A stock table beside a saw has a 3 mm steel top, 406 mm wide, with a flange folded down along each edge. The flanges' inside faces are 400 mm apart and the inside bend radius is 3 mm. Slots across the top weaken it, and this part stiffens it from below between them. It lies square across the table, centred between the flanges, against a flat strip of underside 250 mm long. A 200 kg beam may rest on one point midway, which puts 2,000 N on a 400 mm span. The table stands indoors in wood dust and is painted. We need 1,050 a year.

The rib has to turn a point load into bending across 400 mm: 2,000 × 400 / 4 = 200 N m. A flat strip 60 × 3 mm has only 90 mm³ of section modulus and would see 2,200 MPa. Folding two 35 mm legs down from the same 60 mm width gives about 1,840 mm³ and 109 MPa, even without help from the top. S235 yields at 235.

It is laser-cut from 3 mm sheet and folded twice. The flat back lies against the table and is welded there, so rib and table are coated together. The length of 392 mm leaves 4 mm at each end, which clears the table's 3 mm bend radius.

CAD program (CadQuery, mm):

```python
"""Table rib."""

import cadquery as cq

SHEET = 3
BEND = 3
RIB_W = 60
RIB_H = 35
RIB_L = 392

outside = (
    cq.Workplane("XY", origin=(0, 0, -RIB_H))
    .box(RIB_W, RIB_L, RIB_H, centered=(True, True, False))
    .edges("|Y and >Z")
    .fillet(BEND + SHEET)
)
inside = (
    cq.Workplane("XY", origin=(0, 0, -RIB_H))
    .box(RIB_W - 2 * SHEET, RIB_L, RIB_H - SHEET, centered=(True, True, False))
    .edges("|Y and >Z")
    .fillet(BEND)
)

result = outside.cut(inside)
```
